Connect the middle busbar of an indoor 480 V panel to the middle pole of a 400 A breaker. One breaker faces left and one right, and I want one piece for both, turned round; that makes 2,000 a year.

Work from the panel's centre plane and the axis of an M8 bolt through the bar. The bar is 8 mm thick, and its left face, where the piece is bolted on, stands 4 mm right of the centre plane. The breaker's terminal rests on the piece 131.5 mm from the centre plane and 108 mm above the bolt. Its M8 bolt comes from above, with no access beneath.

The breaker's body covers everything between centre plane and terminal, down to 93 mm above the bolt. On the way, the piece crosses another phase's bar, whose top is 15.5 mm above the bolt; keep 25.4 mm of air. Neighbouring poles are 46 mm away.

Turned round, the piece must still meet the same bar face and reach the same distance. That works only if its foot is centred on the panel, and with the bar's face 4 mm off centre this means 8 mm of thickness. A width of 32 mm then gives 400/256 = 1.6 A/mm² and leaves 14 mm to the next pole, which is too little for bare copper at 480 V. After plating, the strap is therefore wrapped in half-lapped 600 V insulating tape from the pad's bend down to 19 mm above the bolt; the bare pads depend on the breaker's own walls. The model shows the strap before it is taped.

The strap runs level under the breaker, rises beyond its end at 158 mm, and folds back inward as the pad. The level run's underside is 43 mm above the bolt, 27.5 mm over the crossed bar. The foot's 9 mm hole lets the strap sit (9 - 8)/2 = 0.5 mm low on its bolt, which leaves 27.0 mm of air, with 1.6 mm to spare for errors in the bends. A run 2 mm lower would leave 25.0 mm, 0.4 mm short, before any such error. The run's top lies at 51 mm, still well below the breaker.

It is copper, bent from flat bar with 8 mm inside radii, then drilled and tapped in a jig and silver plated. The pad's M8 thread has 8/1.25 = 6.4 turns, with no nut.

The model, in build123d:

```python
"""Middle heavy strap, before it is taped."""

from itertools import pairwise
from build123d import *

CLEARANCE = {4: 4.5, 5: 5.5, 6: 6.6, 8: 9, 10: 10.5}  # ISO 273 holes, by screw
BEND_R = 2
BAR_PITCH = 82.55
STRAP_T = 4
BOLT_Z, STRAP_TAIL = 97, 11
HEAVY_BOLT_D = 8
HEAVY_T = 2 * STRAP_T  # the foot on B lies on the panel's middle, so that both positions have the same hole pattern
HEAVY_W = 32
HEAVY_R = 8
HEAVY_PAD_Z, HEAVY_RUN_Z = 205, 148  # the run keeps 25.4 from the bar it crosses, even with the foot low on its bolt
HEAVY_REACH, HEAVY_PAD_L, HEAVY_BOLT = 158, 46, 26.5  # from the upright to the foot on B, the pad's tip and its bolt


def fold(plane, line, t, r=BEND_R):
    """Section of a folded sheet: line is its middle, t its thickness, r the inside radius."""
    points = [Vector(p) for p in line]
    ways = [(b - a).normalized() for a, b in pairwise(points)]
    normals = [Vector(-w.Y, w.X) for w in ways]
    mitres = [normals[0], *((m + n) / (1 + m.dot(n)) for m, n in pairwise(normals)), normals[-1]]
    turns = [a.cross(b).Z for a, b in pairwise(ways)]
    faces = {side: [p + m * (side * t / 2) for p, m in zip(points, mitres)] for side in (1, -1)}
    with BuildSketch(plane) as section:
        with BuildLine():
            Polyline(*faces[-1], *reversed(faces[1]), close=True)
        make_face()
        for side, knees in faces.items():
            for knee, turn in zip(knees[1:], turns):
                fillet(section.vertices().sort_by_distance(knee)[0], r if side * turn > 0 else r + t)
    return section.sketch


def spots(plane, places, d):
    """Circles of diameter d at places on plane."""
    with BuildSketch(plane) as circles:
        with Locations(*places):
            Circle(d / 2)
    return circles.sketch


def heavy_line(bars):
    """Middle line of a heavy strap that is bars (-1, 0 or 1) bar pitches longer than that of B. Origin: its foot's hole."""
    x, pad, run = HEAVY_REACH + bars * BAR_PITCH, HEAVY_PAD_Z - HEAVY_T / 2 - BOLT_Z, HEAVY_RUN_Z - HEAVY_T / 2 - BOLT_Z
    return [(x - HEAVY_PAD_L, pad), (x, pad), (x, run), (0, run), (0, -STRAP_TAIL)]


bars = 0

line = heavy_line(bars)
with BuildPart() as strap:
    extrude(fold(Plane.XZ, line, HEAVY_T, HEAVY_R), HEAVY_W / 2, both=True)
    tapped = spots(Plane.XY.offset(HEAVY_PAD_Z - BOLT_Z), [(line[1][0] - HEAVY_BOLT, 0)], HEAVY_BOLT_D)
    extrude(tapped, -HEAVY_T, mode=Mode.SUBTRACT)
    extrude(spots(Plane.YZ, [(0, 0)], CLEARANCE[HEAVY_BOLT_D]), HEAVY_T, both=True, mode=Mode.SUBTRACT)

result = strap.part
```
